A vacuum gauge measures with a fine tungsten filament stretched along the axis of a 6 mm bore. This part joins one end of the filament to an electrical pin that stands off the axis. Positions are measured forward from the pin's tip.

- The pin is nickel, 1.5 mm thick and 1.6 mm off the axis. Its last 0.8 mm tapers to 0.9 mm. A second live pin stands opposite, equally far off the axis and ending level with it.
- The filament's working coil, 0.2 mm across, starts on the axis at 5 mm and must stay free. Its straight leg, of 0.01 mm wire, runs back from the coil's outer edge to 3.5 mm.
- The filament's other conductor, 0.8 mm thick, runs parallel to the axis, 1.6 mm off it and 139° round from this pin.
- Live gaps, to the wall and to that conductor: at least 0.5 mm.
- The filament pulls with 1 mN and carries up to 50 mA.
- Both joints are made on the bench. No solder, flux or glue may enter the vacuum.
- 2,000 pieces a year.

With solder and glue ruled out, both joints are spot welds. Nickel wire suits them: it welds to the nickel pin and to tungsten, and is clean in vacuum.

A straight wire parallel to the axis could touch both pin and filament only by lying between the two pins. With 0.8 mm wire that leaves about 0.9 mm for an electrode. I therefore lay the wire against the side of the pin, 41° round the axis, where electrodes reach both faces, and crank it inward by 1.12 mm to meet the filament.

The holder spans 8 mm along the axis. Its first 3 mm overlap the pin, and the crank starts 0.7 mm beyond the pin's tip, so the weld length is straight. The last 1.7 mm is straight again, enough for the 1.5 mm leg, and ends where the coil begins.

The crank slopes at 30°, with bends of 1.2 mm centreline radius, one and a half wire diameters, which soft nickel takes without cracking. The gaps are 1.0 mm to the bore wall and 0.9 mm to the other conductor. A pull of 1 mN does not measurably bend this wire.

The model, in CadQuery:

```python
"""Short holder. It lies on the side of its pin, open to both electrodes, and is cranked in to the filament.

Z runs forward from the holder's rear end, 3 mm behind the pin's tip; -X points to the bore's axis.
"""

from math import cos, radians, sin, tan
import cadquery as cq

FEED_R = 1.6
FILAMENT_D = 0.2
HOLDER_D = 0.8
HOLDER_BEND = 1.2
SHORT_HOLDER_L, CRANK_Z, CRANK_ANGLE, WELD_SINK = 8, 4, 30, 0.02
LEG_OFFSET = (HOLDER_D + FILAMENT_D) / 2 - WELD_SINK
CRANK = FEED_R - LEG_OFFSET

angle = radians(CRANK_ANGLE)
crank_top = CRANK_Z + CRANK / tan(angle)
setback = HOLDER_BEND * tan(angle / 2)  # from each corner to the ends of its bend
dx, dz = setback * sin(angle), setback * cos(angle)

path = (
    cq.Workplane("XZ")
    .moveTo(0, 0)
    .lineTo(0, CRANK_Z - setback)
    .tangentArcPoint((-dx, CRANK_Z + dz), relative=False)
    .lineTo(-CRANK + dx, crank_top - dz)
    .tangentArcPoint((-CRANK, crank_top + setback), relative=False)
    .lineTo(-CRANK, SHORT_HOLDER_L)
)

wire = cq.Workplane("XY").circle(HOLDER_D / 2).sweep(path)

result = wire
```
